Pairs of these wheels lead a toothed belt from its track up to a drive pulley and back down. The belt is 25 mm wide and runs with its smooth back on the wheel, at up to 2 m/s; the pulley's flanges guide it sideways. The two wheels of a pair have their axes 50 mm apart, and both strands of the belt, each 3.5 mm thick over the teeth, pass between them. Each wheel turns on two sealed ball bearings, 28 mm outside and 8 mm wide, placed symmetrically about the belt's middle with their outer faces 29 mm apart. In the hardest stop the belt loads a wheel with 2.7 kN. Plastic dust and oil mist are about. The yearly number is 1,800.

The space between the axes limits the diameter: 50 mm less two strands of 3.5 mm leaves 43 mm. I take 40 mm, so 3 mm stay free between the strands. At 2 m/s the wheel turns at 950 rpm.

That diameter leaves 6 mm of wall over the bearings, enough for 6061 at 1.35 kN a bearing, and light aluminium costs the drive little when it reverses.

The wheel is turned from bar, 29 mm wide, so its ends are flush with the bearings and the belt has 2 mm on each side. It needs no flanges, as the pulley guides the belt.

Each seat is 8 mm deep and bored 0.02 mm under the bearing's size for a press fit. Between the seats the bore narrows to 24 mm, which gives each outer ring a 2 mm shoulder to be pressed against.

CAD program (FreeCAD, mm):

```python
"""Idler."""

import FreeCAD as App
import Part
from FreeCAD import Vector

IDLER_D = 40
IDLER_W = 29
BEARING_D = 28
BEARING_W = 8
PRESS_FIT = 0.02


def turned(profile):
    """Revolves a half section (radius, z) about Z."""
    points = [Vector(x, 0, z) for x, z in profile]
    face = Part.Face(Part.makePolygon(points + points[:1]))
    return face.revolve(Vector(0, 0, 0), Vector(0, 0, 1), 360)


def idler_profile():
    r, seat, step = IDLER_D / 2, (BEARING_D - PRESS_FIT) / 2, BEARING_D / 2 - 2
    half = [(step, BEARING_W), (seat, BEARING_W), (seat, 0.4), (seat + 0.4, 0), (r - 0.5, 0), (r, 0.5)]
    return half + [(x, IDLER_W - z) for x, z in half[::-1]]


idler = turned(idler_profile())

result = idler
Part.show(result)
```
